Front cover of an outdoor car charger; it carries the socket, a circuit board and a gloss front sheet. Datum: case centre, on the face that takes the sheet.

- Rim opening: 115 x 315 mm, corners R31.5.
- Sheet: 2 mm thick, 111.6 x 311.6, R29.8, bonded on; its edge must be protected.
- Seal: 4 mm sponge cord, squeezed 25 to 40% by a 1.6 mm tongue on a 104 x 304, R26 line, 5.3 behind.
- Six posts, faces 18 behind, M4 screws from behind: (±24, 140), (±39.5, 10), (±39.5, -118).
- Socket nose: 58 across at (0, 102.5). From its centre: four 2.9 screws at (±33, ±23.5), each sealed by a 3 x 1.5 O-ring under a flat boss; 3.5 light rods at (±42.8, 0).
- Board: face 11 behind, 2.9 screws at (±26, 52), (±26, -58).
- Upright light slot: 72 x 3 at (0, -10.5).
- 100 N pull at the socket; V-0; 20,000 a year.

The cover has to seal, carry the socket and look plain, so every screw enters from behind. It is injection moulded in PC-ABS V0, which is tough and self-extinguishing.

The plate is 2.5 mm thick. That leaves 5.3 - 2.5 = 2.8 mm for the 4 mm cord, a squeeze of 30%. Two ribs, 8 and 7 mm deep, form a 3.6 mm groove that pinches the cord and holds it during assembly. They also stiffen the edge.

Six bosses reach back to the posts and set the gap, whatever the screw torque. Each is 11.2 mm across at its tip, with a 5.6 mm hole for a heat-set M4 insert. With the socket between the top and middle posts, the top two take about 36 N each of the 100 N pull.

A 2 mm high lip, about 1 mm thick, surrounds the sheet's edge. The O-ring seats are 1.15 mm deep, which squeezes the 1.5 mm rings by 23%. Smaller bosses, cored 2.5 mm, take the board's screws.

CAD program (CadQuery, mm):

```python
"""Cover. z from its front, where the fascia is bonded."""

import math
import cadquery as cq

CORNER_X, CORNER_Y = 26, 126
DEPTH = 82
DRAFT = 0.6
FASCIA_T = 2
FASCIA_R = 29.8
LINE_Y, LINE_L, LINE_W = -10.5, 72, 3
COVER_T, COVER_R = 2.5, 31.1
COVER_Z = DEPTH - FASCIA_T
SEAL_R = 26
SEAL_GROOVE = 3.6
POSTS = [(s * x, y) for x, y in ((24, 140), (39.5, 10), (39.5, -118)) for s in (-1, 1)]
POST_Z = 62
INSERT_HOLE = 5.6
BOSS_D, PILOT_D, CLEAR_D = 6.2, 2.5, 3.2  # for 2.9 thread-forming screws
SOCKET_Y = 102.5
ARC_R = 42.8
STEM_D, STEMS = 3.6, [(-ARC_R, 0), (ARC_R, 0)]
SOCKET_R = 29
BOSS_SEAT_D = 6.6
BOSS_SEAT = 1.15
SOCKET_SCREWS = [(i * 33, j * 23.5) for i in (-1, 1) for j in (-1, 1)]
PCB_T = 1.6
FRONT_Z = 67.4
FRONT_SCREWS = [(s * 26, y) for y in (52, -58) for s in (-1, 1)]


def slope(angle):
    return math.tan(math.radians(angle))


def cone(d, z0, z1, places, draft=DRAFT):
    """Round bosses or holes, d across at z0 and narrowing toward z1 (widening, if the draft is negative)."""
    length = abs(z1 - z0)
    solid = cq.Solid.makeCone(
        d / 2, d / 2 - length * slope(draft), length, cq.Vector(0, 0, z0), cq.Vector(0, 0, z1 - z0)
    )
    return cq.Workplane("XY").pushPoints(places).eachpoint(lambda loc: solid.moved(loc))


def round_case(section):
    """Carries a section, drawn as (corner radius, z), all round the case."""
    side = cq.Workplane("XZ", origin=(CORNER_X, 0, 0)).placeSketch(section).extrude(-CORNER_Y)
    corner = (
        cq.Workplane("XZ", origin=(CORNER_X, CORNER_Y, 0))
        .placeSketch(section)
        .revolve(90, (0, 0, 0), (0, 1, 0))
    )
    end = cq.Workplane("YZ", origin=(0, CORNER_Y, 0)).placeSketch(section).extrude(CORNER_X)
    return side.union(corner).union(end).mirror("YZ", union=True).mirror("XZ", union=True)


inner, outer, under = SEAL_R - SEAL_GROOVE / 2, SEAL_R + SEAL_GROOVE / 2, -COVER_T
section = (
    cq.Sketch()
    .polygon([
        (15, under), (inner - 1.6, under), (inner - 1.45, under - 8), (inner - 0.1, under - 8), (inner, under),
        (outer, under), (outer + 0.1, under - 7), (outer + 1.45, under - 7), (outer + 1.6, under), (COVER_R - 0.05, under),
        (COVER_R, 0), (COVER_R - 0.05, FASCIA_T), (FASCIA_R + 0.2, FASCIA_T), (FASCIA_R + 0.15, 0), (15, 0),
        (15, under),
    ])
    .vertices(">Y")
    .fillet(0.45)
    .reset()
)
plate = (
    cq.Workplane("XY")
    .rect(2 * (CORNER_X + 15), 2 * (CORNER_Y + 15))
    .extrude(under)
    .edges("|Z")
    .fillet(15)
)

result = (
    round_case(section)
    .union(plate)
    .union(cone(2 * INSERT_HOLE, POST_Z - COVER_Z, under, POSTS, -DRAFT))
    .cut(cone(INSERT_HOLE, POST_Z - COVER_Z, under, POSTS))
    .union(cone(BOSS_D, FRONT_Z + PCB_T - COVER_Z, under, FRONT_SCREWS, -DRAFT))
    .cut(cone(PILOT_D, FRONT_Z + PCB_T - COVER_Z, under, FRONT_SCREWS))
    .cut(cone(2 * SOCKET_R + 1.2, 0, under, [(0, SOCKET_Y)], -DRAFT))
    .copyWorkplane(cq.Workplane("XY", origin=(0, SOCKET_Y, 0)))
    .pushPoints(SOCKET_SCREWS)
    .cboreHole(CLEAR_D, BOSS_SEAT_D, BOSS_SEAT)
    .pushPoints(STEMS)
    .hole(STEM_D + 0.4)
    .copyWorkplane(cq.Workplane("XY", origin=(0, LINE_Y, under)))
    .slot2D(LINE_L, LINE_W, 90)
    .cutBlind(COVER_T, taper=DRAFT)
)
```
